We need the base that joins a lift column to the floor frame of a bottle packer. Twelve a year.

Datum: midway between two parallel beams, on their top faces. The beams run along X, are 100 mm wide and centred at y = -150 and +150. Each has two vertical sleeves of 13 mm bore at x = ±200.

The column, made of mild steel plate, stands on top. Its 520 mm wide front plate has its front face at y = -113. Its two side plates stand at x = ±254 and end at y = +95. The back is open.

The column brings 7 kN down and 2 kN toward the back. A tie at its top normally takes the tilting moment, but the base must also survive 4.6 kN m forward if that tie works loose. Indoors, damp.

The base has to spread the column over two beams and reach bolts that lie outside it. A flat plate does both. I cut it by laser from 15.88 mm S235, which welds readily to the column, and paint it afterwards.

At 600 x 400 mm it covers the full width of both beams and leaves 40 mm beside the column for the weld. Four 13.5 mm holes at ±200 and ±150 take M12 screws through the sleeves, so tightening doesn't crush the tubes.

The slack-tie case sets the thickness. 4.6 kN m over 300 mm pulls 15 kN on the two rear screws, 55 mm behind the side plates: 0.84 kN m. Over the full width that is 33 MPa. If only a third of the width works, it is 100 MPa, still well under 235. The corners have a 15 mm radius, but the laser leaves sharp edges all round. I break these by about 1 mm before painting, so nobody is cut while handling the column and the paint doesn't thin out there in the damp.

The part in build123d (millimetres):

```python
"""Column foot."""

from build123d import *

X, Y, Z = Vector(1, 0, 0), Vector(0, 1, 0), Vector(0, 0, 1)
PLATE_16 = 15.88
CLEAR = {4: 4.5, 5: 5.5, 6: 6.6, 8: 9, 10: 11, 12: 13.5, 14: 15.5, 16: 17.5}
COLUMN_FOOT, COLUMN_BOLT_X, COLUMN_BOLT_Y = (600, 400), 200, 150
CUT = Mode.SUBTRACT
AXES = {"X": X, "Y": Y, "Z": Z}
CENTRE = [(0, 0)]


def mid(size, centre=0):
    return centre - size / 2, centre + size / 2


def both(value):
    return -value, value


def grid(us, vs):
    return [(u, v) for u in us for v in vs]


def shifted(points, du, dv):
    return [(u + du, v + dv) for u, v in points]


def across(axis, level):
    return {"X": Plane.YZ.offset(level), "Y": Plane.XZ.offset(-level), "Z": Plane.XY.offset(level)}[axis]


def pull(sketch, axis, span, mode):
    extrude(sketch.sketch, abs(span[1] - span[0]), dir=AXES[axis], mode=mode)


def pad(axis, us, vs, span, r=0, mode=Mode.ADD, spots=CENTRE):
    """A rectangle with corners of radius r, extruded over span."""
    with BuildSketch(across(axis, min(span))) as sketch, Locations(shifted(spots, sum(us) / 2, sum(vs) / 2)):
        w, h = abs(us[1] - us[0]), abs(vs[1] - vs[0])
        RectangleRounded(w, h, r) if r else Rectangle(w, h)
    pull(sketch, axis, span, mode)


def block(xs, ys, zs, r=0, mode=Mode.ADD, spots=CENTRE):
    pad("Z", xs, ys, zs, r, mode, spots)


def boss(axis, d, span, spots=CENTRE, mode=Mode.ADD):
    if spots:
        with BuildSketch(across(axis, min(span))) as sketch, Locations(spots):
            Circle(d / 2)
        pull(sketch, axis, span, mode)


def holes(axis, d, span, spots=CENTRE):
    boss(axis, d, span, spots, CUT)


with BuildPart() as plate:
    block(mid(COLUMN_FOOT[0]), mid(COLUMN_FOOT[1]), (0, PLATE_16), r=15)
    holes("Z", CLEAR[12], (0, PLATE_16), grid(both(COLUMN_BOLT_X), both(COLUMN_BOLT_Y)))

result = plate.part
```
